This is the outer wall of a hollow bearing stand on a welding positioner. Taking the bearing's axis as datum, the stand's foot lies 585 mm below; flat bars welded behind the wall form a rim with outer faces 165 mm to each side and 100 mm above, and 45 degree corners that take off 37 mm. The bearing housing ends in a 100 mm nose that passes through the wall, though its screws are in the stand's other wall. The bearing carries up to 2.4 kN. Cables climb the outside, held by two M6 clips 240 mm below the axis and 30 mm to each side, and an M6 earth screw sits 190 mm below it. Build rate: 40 a year.

The wall closes the stand into a stiff box and lets the housing's nose through. Its outline follows the rim, so the edges meet flush for welding: 330 mm wide and 685 mm high, with the two top corners cut off.

It is laser-cut from 10 mm S235. That thickness gives the M6 screws 10 mm of thread in the plate itself, with no nuts inside a stand that is closed by welding. The load is small for such a section.

The opening is 100.3 mm, so the nose enters a laser-cut edge without machining. The three M6 holes are drilled 5 mm in a jig and tapped; the program draws them at the thread's outer 6 mm. The plate is painted after welding, with the threads plugged and a 20 mm circle round the earth screw's hole masked, as the earth terminal must lie on bare metal.

CAD program (build123d, mm):

```python
"""Stand rear plate, drawn lying flat: the bearing's axis is z, y points up, and the outer face lies on z = 10."""

from build123d import *

CUT_PLAY = 0.3  # in a laser-cut register
UP = (0, 0, 1)
LEFT = (-1, 0, 0)
RIGHT = (1, 0, 0)
BACK = (0, 1, 0)


def row_of(pitch, count, x=0, y=0):
    return [(x + (k - (count - 1) / 2) * pitch, y) for k in range(count)]


DECK_Z = 140
STAND_BOND = (0, -190)
TILT_Z = 740
STAND_W = 330
STAND_TOP = 100
STAND_CORNER = 37
STAND_PLATE = 10
STAND_FOOT_T = 15
STAND_DROP = TILT_Z - DECK_Z - STAND_FOOT_T
STAND_CLIPS = row_of(60, 2, y=-240)
HUB_NOSE_D = 100


def face(x, y, z, out=UP, along=None):
    """A work plane that looks along out."""
    return Plane((x, y, z), along or (BACK if out in (LEFT, RIGHT) else RIGHT), out)


def level(z, out=UP):
    return face(0, 0, z, out)


def prism(corners, z0, z1, plane=Plane.XY, radius=0, mode=Mode.ADD):
    with BuildSketch(plane.offset(z0)) as outline:
        Polygon(*corners, align=None)
        if radius:
            fillet(outline.vertices(), radius)
    extrude(outline.sketch, z1 - z0, dir=plane.z_dir, mode=mode)


def boss(d, z0, z1, points=((0, 0),), plane=Plane.XY, mode=Mode.ADD):
    with Locations(plane.offset(z0)), Locations(*points):
        Cylinder(d / 2, z1 - z0, align=(Align.CENTER, Align.CENTER, Align.MIN), mode=mode)


def holes(plane, points, d, depth):
    boss(d, -depth, 0, points, plane, Mode.SUBTRACT)


def bore(d, z0, z1):
    boss(d, z0, z1, mode=Mode.SUBTRACT)


def stand_side(opening):
    half, shoulder = STAND_W / 2, STAND_TOP - STAND_CORNER
    prism([(-half, -STAND_DROP), (half, -STAND_DROP), (half, shoulder), (half - STAND_CORNER, STAND_TOP), (STAND_CORNER - half, STAND_TOP), (-half, shoulder)], 0, STAND_PLATE)
    bore(opening + CUT_PLAY, 0, STAND_PLATE)


with BuildPart() as plate:
    stand_side(HUB_NOSE_D)
    holes(level(STAND_PLATE), STAND_CLIPS + [STAND_BOND], 6, STAND_PLATE)

result = plate.part
```
